We need 20 small pivots a year for a folding scissor that carries hoses. At its fixed end, an 8 mm steel bar with an M6 thread swings against a 5 mm sheet-steel guide with a 10.2 hole. It swings through about 70 degrees each time the truck's mast moves out or in.

The pivot has to hold the bar to the guide and let it turn freely, even when its M6 button-head screw (head 10.5 across) is fully tight. About 0.8 mm of end play is right. The load is up to 300 N across the pivot. The place is dry, and greased at assembly. On the guide's far side there is room for 20 mm across.

If the screw clamped the guide itself, the scissor would jam. So the screw clamps a sleeve against the bar, and the guide sits loosely round the sleeve. The sleeve's journal is 5.8 long for a 5 mm sheet, which leaves the 0.8 of play however hard the screw is tightened.

The journal is 9.98 across in the 10.2 hole. A flange 16 across and 2.5 thick keeps the guide on and gives the screw's head a full seat. The bore is 6.6, to clear the M6.

It is turned from C45 bar, which is harder than the sheet it rubs on. The pressure is only 300 / (10 x 5) = 6 MPa, so grease is enough and a separate bush isn't needed. The outer edges at both ends are broken by 0.3.

CAD program (CadQuery, mm):

```python
"""Guide sleeve."""

import cadquery as cq

CLEAR = {4: 4.5, 5: 5.5, 6: 6.6, 8: 9, 10: 11, 12: 13.5, 14: 15.5, 16: 17.5}
GUIDE_SHEET = 5
SLEEVE_FLANGE = 2.5

GUIDE_SLEEVE = GUIDE_SHEET + 0.8
long = GUIDE_SLEEVE

journal = (
    cq.Workplane("XY", origin=(0, 0, -SLEEVE_FLANGE))
    .circle(16 / 2)
    .extrude(SLEEVE_FLANGE)
    .faces("<Z")
    .edges()
    .chamfer(0.3)
    .faces(">Z")
    .workplane()
    .circle(9.98 / 2)
    .extrude(long)
    .faces(">Z")
    .edges()
    .chamfer(0.3)
    .faces(">Z")
    .workplane()
    .hole(CLEAR[6])
)

result = journal
```
